A plastic box of about 0.16 kg hangs under a flat lid on a drone and is taken off from below for service. Three posts join them: each fills the 123.4 mm between the lid's underside and the inside of the box floor, and takes an M3 × 8 screw at either end, through 2 mm of lid above and 1.6 mm of floor below. In a 3 g landing the box pulls with 4.7 N, shared by the three; the inside of the box gets wet, and 1,800 posts are needed a year.

The load is tiny, 1.6 N per post, so the thread decides the size. I take 6 mm bright bar in aluminium 6061-T6, which leaves 1.5 mm of metal round an M3 thread.

The bar keeps its bought diameter. The lathe only faces it to 123.4 mm, breaks the edges and taps both ends. The length matters because it sets where the box floor sits when the screws are tight.

Each thread is 8 mm deep in a hole drilled to 9.5 mm. The upper screw enters by 6 mm and the lower one by 6.4 mm, so neither bottoms. Metal threads also stand up to the box being taken off again and again. The upper screw is set in medium threadlocker: the post is round and has no flats to hold it by, so undoing the lower screw could otherwise turn the post off the upper one.

The part in FreeCAD (millimetres):

```python
"""Box post."""

import math

import FreeCAD as App
import Part
from FreeCAD import Vector

PITCH = {3: 0.5}
UP = Vector(0, 0, 1)


def tan(angle):
    return math.tan(math.radians(angle))


def turned(outside):
    """A solid body of revolution about z inside an outline of (diameter, z)."""
    points = [(0, outside[0][1]), *outside, (0, outside[-1][1])]
    # An outline may itself start or end on the axis
    points = [p for k, p in enumerate(points) if k == 0 or p != points[k - 1]]
    corners = [Vector(d / 2, 0, z) for d, z in points]
    half = Part.Face(Part.makePolygon(corners + corners[:1]))
    return half.revolve(Vector(0, 0, 0), UP, 360)


def tapped_bore(d, depth):
    """A blind thread upward from z = 0: it is drilled three pitches deeper."""
    drill = round(d - PITCH[d], 2)
    drill_depth = depth + 3 * PITCH[d]
    tip = drill_depth + drill / 2 / tan(59)
    return turned([(d, 0), (d, depth), (drill, depth), (drill, drill_depth), (0, tip)])


BOX_FLOOR = -90
LID_Z = 35
BOX_WALL = 1.6
POST_L = LID_Z - BOX_FLOOR - BOX_WALL
POST_D = 6
EDGE = 0.3

outside = [
    (POST_D - 2 * EDGE, 0),
    (POST_D, EDGE),
    (POST_D, POST_L - EDGE),
    (POST_D - 2 * EDGE, POST_L),
]
bore = tapped_bore(3, 8)

piece = turned(outside)
piece = piece.cut(bore)
piece = piece.cut(bore.mirror(Vector(0, 0, POST_L / 2), UP))

result = piece
Part.show(result)
```
